A crane lifts a substation by its transformer tank, and the switchgear cabinet hangs on the tank's front frame. The cabinet's rear wall is only 2 mm sheet, so an upright on each side of the tank's opening must carry the load. This is the right-hand one, seen from the front.

- Heights are from the ground, widths from the opening's right edge. The opening itself must stay clear.
- Below, the base frame's top is at height 50. Above, the roof angle's lower edge is at 1725.
- Five M8 bolts pass through post and wall into the tank, 15 mm from the opening, at heights 190, 470, 750, 1030 and 1310. They may be 4 mm off any way. Their washers are 28 mm across.
- Load: the cabinet is estimated at 800 kg, centred 400 mm in front of the wall and 450 mm to the right of the opening's middle. The bolt rows of the two posts are 1278 mm apart, so 85% falls to this post: 6.7 kN and 2.7 kN·m.
- Two brackets for a neutral bar join its opening-side edge at heights 540 and 900.
- Yearly: 300.

The cabinet's weight pulls down and also tips it away from the tank. The post must resist that bending and spread the bolts' pull over a thin wall.

A rolled angle of 75 × 50 × 6 mm in S235 does both. Its 75 mm leg points into the cabinet, in the plane of the bending. Its 50 mm leg lies on the wall and takes the bolts. It is sawn to 1675 mm, which fills the height between base and roof angle, and it is welded to both and to the wall.

The tipping cabinet pulls on the post at the roof angle and pushes at the base, 1675 mm apart, with 2.7 / 1.675 = 1.6 kN. The post stands 415 mm above its top bolt, where this bends it with 0.67 kN·m. The angle's section modulus is 8.0 cm³, so the stress is 84 MPa, well under the 235 MPa at which S235 yields.

If only the outermost bolts worked, 1120 mm apart, the tipping moment would pull on the top one with 2.7 / 1.12 = 2.4 kN.

The holes are 16 mm, so an M8 bolt can move 4 mm each way. A washer that is shifted by 4 mm still covers the hole's edge by 2 mm, and stays 11 mm clear of the standing leg.

Sawing and drilling need no tooling.

The part in build123d (millimetres):

```python
"""Right throat post. The origin lies on the wall at the angle's heel, 50 to the right of the opening's edge, and at mid-length, 887.5 above the ground. The cabinet is toward -y."""

from build123d import *

RIGHT = (1, 0, 0)
BACK = (0, 1, 0)
FRONT = (0, -1, 0)
UP = (0, 0, 1)


def row(count, pitch, middle=0):
    return [middle + (i - (count - 1) / 2) * pitch for i in range(count)]


def about(size, middle=0):
    return middle - size / 2, middle + size / 2


WIDE_HOLE = 16
EAVES = 1750
BASE_H = 50
ANGLE_H = 25
THROAT_Z = (126, 1374)
THROAT_T = 6
THROAT_BOLT = 15
THROAT_MID, THROAT_BOLTS = sum(THROAT_Z) / 2, row(5, 280)
THROAT_POST_W, THROAT_POST_D, THROAT_POST_L = 50, 75, EAVES - ANGLE_H - BASE_H


def outline(points):
    """A sketch through corners (u, v) or (u, v, radius)."""
    with BuildSketch() as sketch:
        Polygon(*[p[:2] for p in points], align=None)
        for u, v, radius in (p for p in points if len(p) == 3):
            fillet(sketch.vertices().sort_by_distance((u, v, 0))[0], radius)
    return sketch.sketch


def prism(sketch, axis, ends, mode=Mode.ADD):
    """Extrudes a sketch between two coordinates of an axis. Its u and v are y, z (X), x, z (Y) or x, y (Z)."""
    plane, way = {"X": (Plane.YZ, RIGHT), "Y": (Plane.XZ, BACK), "Z": (Plane.XY, UP)}[axis]
    extrude(Pos(Vector(way) * min(ends)) * (plane * sketch), amount=max(ends) - min(ends), dir=way, mode=mode)


def bosses(points, way, d, length, mode=Mode.ADD):
    with Locations(*[Plane(p, z_dir=way) for p in points]):
        Cylinder(d / 2, length, align=(Align.CENTER, Align.CENTER, Align.MIN), mode=mode)


def drill(points, way, d, depth):
    bosses(points, way, d, depth, Mode.SUBTRACT)


hand = 1

w, d, t = THROAT_POST_W, THROAT_POST_D, THROAT_T
with BuildPart() as part:
    prism(outline([(0, 0), (-w, 0), (-w, -t), (-t, -t), (-t, -d), (0, -d)]), "Z", about(THROAT_POST_L))
    drill([(THROAT_BOLT - w, 0, hand * (THROAT_MID + z - BASE_H - THROAT_POST_L / 2)) for z in THROAT_BOLTS], FRONT, WIDE_HOLE, t)

result = part.part
```
